One arm of a tote gripper hangs from a horizontal top plate. This piece is its vertical member, holding a guide block on which a jaw slides up and down.

Datum: top edge and inner face; x as seen from inside, in mm.
- Top plate: 9 thick, x −44 to 72, rests on the top edge.
- Guide block: 34 wide, 71 long, on the inner face, centred at x 36, 164 down. Its four M4 threads are 26 apart across and 34 along.
- A brace 8 thick meets the inner face at x 66, down to 155.
- An air cylinder 39.5 square hangs at x −13, 0.25 from the inner face, down to 119. It moves the jaw and bears the downward load on it. The coupling below it needs spanner access from outside.
- Load at 287 down: 124 N outward, and 196 N downward acting 43 inside the inner face.
- Nothing may hang lower than 230.
- 20 a year.

The outward load runs from the guide block up to the top plate, so the material goes there: a leg 70 mm wide and 214 mm long behind the block. The downward load hangs from the air cylinder, and only its tilting moment reaches the block. Beside it the plate stops at 124 mm, just below the cylinder, and leaves the coupling open to a spanner.

In 8 mm aluminium, the worst section is at the block's upper screws, 147 mm down, just below the brace's last screw: 124 N × 140 mm + 196 N × 23 mm = 21.9 N·m. The 23 mm are from the cylinder's axis to the load. Less the seats and screw holes, that gives about 45 MPa, well within 6061-T6.

The block lies in a seat 1 mm deep, which keeps the jaw's travel upright. The seat is 10 mm longer than the block, so its corner radii stay clear. The brace has a seat as well. Screws for both enter from outside with sunk heads. Three M4 threads and two dowels in the top edge fix the top plate.

Four 31 mm windows save 65 g. The piece is a laser blank, faced and milled on both sides, then anodised.

The model, in CadQuery:

```python
"""Jaw upright. Drawn from outside, so its x runs against the brief's; the top edge is y = 0, the inner face z = 0."""

import cadquery as cq

PITCH = {2: 0.4, 3: 0.5, 4: 0.7, 5: 0.8, 6: 1, 8: 1.25, 12: 1, 16: 1.5}  # M12 and M16 are fine threads
TAP_DRILL = {3: 2.5, 4: 3.3, 5: 4.2, 6: 5, 8: 6.8, 12: 11}
CLEARANCE = {3: 3.4, 4: 4.5, 5: 5.5, 6: 6.6, 8: 9}
COUNTERBORE = {3: 6, 4: 8, 5: 9.5, 6: 11, 8: 14}
SINK = {d: d + 0.4 for d in COUNTERBORE}  # depth of a counterbore
DOWEL = 4
PRESS = -0.02
LEAD_IN = 0.4  # chamfer at dowel holes and bores
SEAT_PLAY = 0.1  # of a rail, block, gusset, mount or key in its seat
CORNER = 2.5  # smallest milled inside radius


def row(count, pitch, middle=0):
    return [middle + (k - (count - 1) / 2) * pitch for k in range(count)]


def grid(dx, dy, x=0, y=0):
    return [(u, v) for u in row(2, dx, x) for v in row(2, dy, y)]


GUIDE_H = 24
BLOCK_W = 34
BLOCK_STEEL = 50
BLOCK_CAP = 8.5
BLOCK_WIPER = 2
BLOCK_L = BLOCK_STEEL + 2 * (BLOCK_CAP + BLOCK_WIPER)
BLOCK_ALONG = 34
BLOCK_ACROSS = 26
RAIL_SEAT, BLOCK_SEAT = 2, 1  # depth of the milled seats
FRAME_Z = 522
CARRIAGE_T, TOP_T, PLATE_T = 11, 9, 8
UPPER_FACE = FRAME_Z + RAIL_SEAT - GUIDE_H  # levels above the tote's floor, down to SIDE_TOP, this piece's top edge
CARRIAGE_Z = UPPER_FACE + BLOCK_SEAT - CARRIAGE_T
LOWER_FACE = CARRIAGE_Z + RAIL_SEAT - GUIDE_H
SIDE_TOP = LOWER_FACE + BLOCK_SEAT - TOP_T
EDGE_TAP, EDGE_PIN = 11, 7  # depth of threads and dowels in a plate's edge
GUSSET_SEAT = 1
UPRIGHT_LEFT, UPRIGHT_STEP, UPRIGHT_RIGHT, UPRIGHT_SHORT, UPRIGHT_LONG, UPRIGHT_R = -44, 2, 72, 124, 214, 5
ROUND_WINDOWS, ROUND_WINDOW_D = grid(54, 47, 18, -54.5), 31
JAW_X = 36
JAW_TOP_SCREWS, JAW_TOP_DOWELS = row(3, 44, 12), row(2, 44, 12)
BRACE_X = 66
BRACE_H = 155
BRACE_SCREWS = [8 + 45 * k for k in range(4)]
RAM_BLOCK_Z = 296


def tapped(places, d, depth):
    """A blind thread at its major diameter, with two pitches of drilled hole under it."""
    return places.cboreHole(TAP_DRILL[d], d, depth, depth + 2 * PITCH[d])


def counterbored(places, d):
    return places.cboreHole(CLEARANCE[d], COUNTERBORE[d], SINK[d])


def reamed(places, d, depth):
    return places.cskHole(d, d + 2 * LEAD_IN, 90, depth)


def block_holes(x, y):
    """The four screws of a block that runs along y."""
    return grid(BLOCK_ACROSS, BLOCK_ALONG, x, y)


RAM_BLOCK_HOLES = block_holes(-JAW_X, RAM_BLOCK_Z - SIDE_TOP)

low = [(-UPRIGHT_RIGHT, -UPRIGHT_LONG), (-UPRIGHT_STEP, -UPRIGHT_LONG), (-UPRIGHT_STEP, -UPRIGHT_SHORT), (-UPRIGHT_LEFT, -UPRIGHT_SHORT)]
outer_face = cq.Workplane("XY", origin=(0, 0, PLATE_T))
top_edge = cq.Workplane("ZX", origin=(0, 0, PLATE_T / 2))  # its y runs along the part's x

plate = (
    cq.Workplane("XY")
    .polyline([(-UPRIGHT_RIGHT, 0), *low, (-UPRIGHT_LEFT, 0)])
    .close()
    .extrude(PLATE_T)
    .edges("|Z and (not >Y)")
    .fillet(UPRIGHT_R)
)
windows = (
    cq.Workplane("XY")
    .pushPoints([(-x, y) for x, y in ROUND_WINDOWS])
    .circle(ROUND_WINDOW_D / 2)
    .extrude(PLATE_T)
)
gusset_seat = (
    cq.Workplane("XY")
    .center(-BRACE_X, 0)
    .slot2D(2 * BRACE_H + PLATE_T + SEAT_PLAY, PLATE_T + SEAT_PLAY, 90)
    .extrude(GUSSET_SEAT)
)
block_seat = (
    cq.Workplane("XY")
    .center(-JAW_X, RAM_BLOCK_Z - SIDE_TOP)
    .rect(BLOCK_W + SEAT_PLAY, BLOCK_L + 4 * CORNER)
    .extrude(BLOCK_SEAT)
    .edges("|Z")
    .fillet(2 * CORNER)
)
plate = plate.cut(windows).cut(gusset_seat).cut(block_seat)

plate = counterbored(plate.copyWorkplane(outer_face).pushPoints([(-BRACE_X, -y) for y in BRACE_SCREWS]), 4)
plate = tapped(plate.copyWorkplane(top_edge).pushPoints([(0, -x) for x in JAW_TOP_SCREWS]), 4, EDGE_TAP)
plate = reamed(plate.copyWorkplane(top_edge).pushPoints([(0, -x) for x in JAW_TOP_DOWELS]), DOWEL + PRESS, EDGE_PIN)
plate = counterbored(plate.copyWorkplane(outer_face).pushPoints(RAM_BLOCK_HOLES), 4)

result = plate
```
